Two parallel shafts carry the tool plate of an air slide; 3,000 are needed a year. Distances run back from the front face of the fixed body, with the slide retracted.

- The plate's inner face is at -3.2 mm. It has a 9.6 mm seat, 1.5 mm deep, and a #10-32 screw that enters the shaft 9.9 mm.
- Two sealed ball bushings for a 9.525 mm shaft are centred at 15.8 and 60.4 mm. The shaft is fed in through their wipers from the front.
- A stop bumper's face lies at 79.4 mm. An 8.7 mm wide stop clamps on the shaft behind it and must allow 50.8 mm of travel.
- At full travel the load acts 82.5 mm ahead of the front bushing: 55 N normally, 110 N when off centre.
- Deflection under 55 N: at most 0.25 mm.

Balls running on a shaft need a hard, ground surface, so this is bought as case-hardened 3/8 in shafting and only its ends are worked.

Deflection at the load is 55 x 82.5² x (82.5 + 44.5) / (3 x 205,000 x 404) = 0.19 mm. With 110 N off centre the bending stress is 107 MPa, which is low for this steel.

Seat, gap, body, bumper, travel and stop add up to 143.6 mm. At 152.4 mm, 6 in, 8.8 mm of tail is left behind the stop.

One end is tapped #10-32, 12 mm deep, for the plate's screw. The case is hard but the core is soft, so a carbide or CBN tool faces the skin and an ordinary tap cuts the thread. The tail has the larger chamfer, 0.8 mm, because it goes through the wipers first.

CAD program (CadQuery, mm):

```python
"""Guide shaft. The tapped end at z = 0."""

import math
import cadquery as cq

UNF_10_D, UNF_10_DRILL = 4.826, 4.05  # No. 10-32
POINT_ANGLE = 140  # of the drills
EDGE = 0.3  # edge break
SHAFT_D, SHAFT_L, SHAFT_CHAMFER = 9.525, 152.4, 0.8
SHAFT_THREAD_DEPTH, SHAFT_DRILL_DEPTH = 12, 14.5


def point_length(d):
    """Length of a drill's point."""
    return d / 2 / math.tan(math.radians(POINT_ANGLE / 2))


def blind_hole(d, depth, drill, drill_depth):
    """A tapped or reamed hole down from z = 0, with the drilled end below it."""
    return (
        cq.Workplane("XZ")
        .polyline([
            (0, 0),
            (d / 2, 0),
            (d / 2, -depth),
            (drill / 2, -depth),
            (drill / 2, -drill_depth),
            (0, -drill_depth - point_length(drill)),
        ])
        .close()
        .revolve(360, (0, 0), (0, 1))
    )


shaft = (
    cq.Workplane("XY")
    .circle(SHAFT_D / 2)
    .extrude(SHAFT_L)
    .faces("<Z").edges().chamfer(EDGE)
    .faces(">Z").edges().chamfer(SHAFT_CHAMFER)
    .cut(
        blind_hole(UNF_10_D, SHAFT_THREAD_DEPTH, UNF_10_DRILL, SHAFT_DRILL_DEPTH)
        .rotate((0, 0, 0), (1, 0, 0), 180)
    )
)

result = shaft
```
